- Hides the screwed joint where a robot's forearm tube enters the wrist housing, and makes a smooth passage from one to the other.
- Datum: the joint's end plane, with the tube toward plus.
- Housing: a spigot 78 across from -15 to -0.5, and a shoulder 95 across at -15.
- Tube: 73 across, from 2 onward. A pin in its wall at 4.2 is to be covered too.
- Twelve countersunk heads, 9 across, lie round the spigot at -7, every 30° and 0.4 under its surface.
- It goes on the tube before the housing does, waits there until those screws are tight, then slides over them. It must slide back for service.
- It carries no arm load, only knocks and hands.
- 200 a year.

At 200 a year a turned ring needs no tool. 6061 tube saves boring out the core, though over half of its wall still goes as chips.

There are two bores. The larger, 78.2, slides over the spigot; the smaller, 73.6, runs on the tube. The collar is 21 long, so it reaches from the shoulder to 6 on the tube and covers the pin at 4.2.

Outside it starts flush with the 95 mm shoulder and tapers to 76.6 at the tube, where a small chamfer ends it. The wall is still 2 mm where the bore steps.

One M3 set screw, 6 long, holds it at -11, where the taper is thick. A spot face at radius 45 gives the drill a flat start and sinks the screw about 1 mm. The collar is turned so that the screw bears on plain spigot, midway between two heads.

The part in FreeCAD (millimetres):

```python
"""Forearm collar."""

import math
import FreeCAD as App
import Part
from FreeCAD import Vector

LEAD = 0.5  # lead-in chamfer
RING_W = 15  # from the shoulder to the datum: the spigot's room under the collar


class Small:
    """A joint's sizes. z runs from the housing's output face toward its cap, x along its branch."""

    branch_r = 47.5
    tube_r, collar_l = 36.5, 21
    spigot_r = 39


SMALL = Small()
COLLAR_SCREW_Z, COLLAR_SCREW_L = -11, 6  # set screw


def chamfered(points):
    """A closed outline of (r, z); a third number chamfers that corner."""
    out = []
    for k, p in enumerate(points):
        near = (points[k - 1], points[(k + 1) % len(points)]) if len(p) == 3 else ()
        out += [tuple(p[i] + (q[i] - p[i]) * p[2] / math.dist(p[:2], q[:2]) for i in (0, 1)) for q in near] or [p]
    return out


def half_section(points):
    corners = [Vector(r, 0, z) for r, z in chamfered(points)]
    return Part.Face(Part.makePolygon(corners + corners[:1]))


def collar_outline(j):
    """It slides along the tube and over the link screws."""
    end = j.collar_l - RING_W
    return [
        (j.spigot_r + 0.1, -RING_W, LEAD),
        (j.branch_r, -RING_W),
        (j.branch_r, 1 - RING_W),
        (j.tube_r + 1.8, end, LEAD),
        (j.tube_r + 0.3, end),
        (j.tube_r + 0.3, 0, 0.3),
        (j.spigot_r + 0.1, 0),
    ]


def collar_bores(j):
    """A spot face, and the set screw's thread."""
    face, inward = j.spigot_r + COLLAR_SCREW_L, Vector(-1, 0, 0)
    return [
        Part.makeCylinder(4 / 2, j.branch_r - face, Vector(j.branch_r, 0, COLLAR_SCREW_Z), inward),
        Part.makeCylinder(3 / 2, COLLAR_SCREW_L, Vector(face, 0, COLLAR_SCREW_Z), inward),
    ]


outline = collar_outline(SMALL)
bores = collar_bores(SMALL)

part = half_section(outline).revolve(Vector(0, 0, 0), Vector(0, 0, 1), 360)
for bore in bores:
    part = part.cut(bore)

result = part
Part.show(result)
```
